Above its forehead the robot wears a dark, bow-shaped visor that hides a depth camera and two microphones. 100 a year.

Datum: the head's roll axis; −y is forward, z up.
- It lies on a pad in the hair about 138 wide and 52 high. The pad's face is part of an upright cylinder of 317 mm radius, foremost at y −106.
- The camera's face is at y −101, with four optical openings at x −40, −10, 10 and 40, all at z 151. They send and receive visible light and 850 nm infrared, and each needs a clear view at least 12 mm wide.
- We buy coated glass windows for them, 15 mm across and 1 thick.
- The microphones are 6 mm capsules behind the visor at x ±57, z 151.

Cloths must not catch on the glass.

The camera needs true optics, and a printed sheet would blur it. So the visor itself is opaque black resin with four open ports, and only the bought glass lies in the light. Resin printing gives the fine seats and a smooth face at 100 a year without a mould.

It is a curved plate, 320 mm in radius in front and 2.95 thick, so it follows the pad with 0.05 mm for glue. Its two-lobed outline is about 140 mm wide and covers the pad's edge all round.

Each port is 13.5 mm, wider than the view asked for. In front it widens to a 15.2 mm seat, which leaves a ledge of about 0.75 mm to bond the glass on. The seats stand square to the curve, and the flat glass lies 0.2 mm under the surface at top and bottom and 0.11 mm at its sides, where the face curves away, so a cloth slides over it. Sound reaches each microphone through a 1.5 mm hole.

The part in FreeCAD (millimetres):

```python
"""Visor. The camera looks through four open ports, each closed by a clear window."""

from math import sqrt

import FreeCAD as App
import Part
from FreeCAD import Vector

Y = Vector(0, 1, 0)
FAR = 900  # a cut that runs out of the piece
BOND = 0.2  # room for glue round the glass, on its diameter
BOW = [(0, 138), (18, 134), (40, 125), (60, 132), (70, 153), (64, 173), (48, 179), (26, 172), (0, 164)]
BOW_Y, BOW_CURVE, VISOR_T = -109, 320, 3
HEAD_CAMERA = (-101, 151)
LENSES, LENS_PORT, LENS_WINDOW = (-40, -10, 10, 40), 13.5, (15, 1)  # the ports through the visor, and the glass in each: diameter, thickness
MICROPHONE_AT = (57, -96)


def peg(at, way, d, length):
    return Part.makeCylinder(d / 2, length, at, way)


def bow(y):
    """The two-lobed outline of the visor."""
    points = [Vector(x, y, z) for x, z in BOW + [(-x, z) for x, z in BOW[-2:0:-1]]]
    outline = Part.BSplineCurve()
    outline.interpolate(Points=points, PeriodicFlag=True)
    return Part.Face(Part.Wire([outline.toShape()]))


def behind_bow(inset):
    return Part.makeCylinder(BOW_CURVE - inset, 300, Vector(0, BOW_Y + BOW_CURVE, 0))


def microphones():
    return [Vector(side * MICROPHONE_AT[0], MICROPHONE_AT[1], HEAD_CAMERA[1]) for side in (1, -1)]


def lens_windows():
    """Each lies square to the visor's curve, a little under its face."""
    outward = [Vector(x / BOW_CURVE, -sqrt(1 - (x / BOW_CURVE) ** 2), 0) for x in LENSES]
    return [(Vector(0, BOW_Y + BOW_CURVE, HEAD_CAMERA[1]) + way * (BOW_CURVE - LENS_WINDOW[1] - 0.2), way) for way in outward]


visor = bow(-FAR).extrude(Y * FAR).common(behind_bow(0))
visor = visor.cut(behind_bow(VISOR_T - 0.05))
for at, way in lens_windows():
    visor = visor.cut(peg(at, way, LENS_WINDOW[0] + BOND, VISOR_T))
    visor = visor.cut(peg(at, way * -1, LENS_PORT, VISOR_T))
for at in microphones():
    visor = visor.cut(peg(at, Y * -1, 1.5, FAR))

result = visor
Part.show(result)
```
